The tiller arm of a pallet truck is a hollow tapered box, 70 mm wide, made as a left and a right half that meet in the middle. This is the left one; 80 a year. Take the tilt axis as datum, with the arm upright.

A 20 mm pin lies on the axis and must not turn in this half; a 3 mm spring pin, 13 mm above, locks it. The yoke and its bush come to 30.5 mm from the middle. A gas spring of 600 N is pinned 215 mm up by a pressed-in 8 mm dowel. The head plate sits at 255 mm, and a 62 mm wide plate closes the back. Tilted down 84.5°, the arm must land on a yoke toe whose top is 40 mm below the axis, with up to 1.5 kN on this half.

The arm needs a side wall for the pins and a front wall for stiffness, so this half is one 4 mm S355 sheet with a single fold. As one channel, the arm would have sides up to 87 mm deep only 62 mm apart, awkward to fold round a punch; two halves avoid that and are welded down the middle.

The side's inner face is 31 mm from the middle, 0.5 mm clear of the bush. It runs from 27 mm below the axis to the head plate and tapers upward as the bending falls. The front wall starts 50 mm up and 45 mm forward. That edge is the stop: it swings down onto the toe at 84.5°. The wall then still slopes 11° to the toe's top, so only its outer corner touches, along the 10 mm of the toe's 12 mm thickness that lie clear of the fold's outer radius. Under 1,500 N the corner yields until a flat of 1,500 / (10 × 355) = 0.4 mm carries the load. That takes less than 0.1 mm off the corner and does no harm.

The pin's bore is reamed to 20 mm, the dowel's to 7.97 mm for a press fit, and a 3 mm hole takes the spring pin.

CAD program (CadQuery, mm):

```python
"""Near arm half."""

import math
import cadquery as cq

PIN_D = 20
LOCK_D = 3
LOCK_R = 13
LOCK_UP = 90
DOWEL_SEAT = 7.97
ARM_W, ARM_T, ARM_FRONT, ARM_BACK = 70, 4, ((-45, 50), (-25, 255)), ((48, -27), (25, 255))
SPRING_TOP = (0, 215)


def polar(radius, angle):
    return radius * math.cos(math.radians(angle)), radius * math.sin(math.radians(angle))


ARM_FACE = cq.Plane(
    origin=(0, *ARM_FRONT[0]),
    xDir=(1, 0, 0),
    normal=(0, ARM_FRONT[1][0] - ARM_FRONT[0][0], ARM_FRONT[1][1] - ARM_FRONT[0][1]),
)

half, length = ARM_W / 2, math.dist(*ARM_FRONT)
low, high = [ARM_FACE.toWorldCoords((0, 3 * ARM_T, z)) for z in (0, length - 1)]

# the folded front, from the middle to the side wall
front = (
    cq.Workplane(ARM_FACE)
    .moveTo(0, 0)
    .lineTo(-half + 2 * ARM_T, 0)
    .tangentArcPoint((-half, 2 * ARM_T), relative=False)
    .lineTo(-half, 3 * ARM_T)
    .lineTo(-half + ARM_T, 3 * ARM_T)
    .lineTo(-half + ARM_T, 2 * ARM_T)
    .tangentArcPoint((-half + 2 * ARM_T, ARM_T), relative=False)
    .lineTo(0, ARM_T)
    .close()
    .extrude(length - 1)
)

# the side wall with its pin, dowel and lock holes
side = [(low.y, low.z), (-25, ARM_BACK[0][1]), ARM_BACK[0], ARM_BACK[1], (high.y, ARM_BACK[1][1]), (high.y, high.z)]
wall = (
    cq.Workplane("YZ", origin=(-half, 0, 0))
    .polyline(side)
    .close()
    .moveTo(0, 0)
    .circle(PIN_D / 2)
    .moveTo(*SPRING_TOP)
    .circle(DOWEL_SEAT / 2)
    .moveTo(*polar(LOCK_R, LOCK_UP))
    .circle(LOCK_D / 2)
    .extrude(ARM_T)
)
# a lead-in of 0.5 on the reamed holes
wall = wall.faces("<X").edges("%CIRCLE").filter(lambda e: e.radius() > LOCK_D).chamfer(0.5)
wall = (
    wall.edges("|X")
    .edges(cq.selectors.NearestToPointSelector((-half + ARM_T / 2, -25, ARM_BACK[0][1])))
    .fillet(26)
)

result = front.union(wall)
```
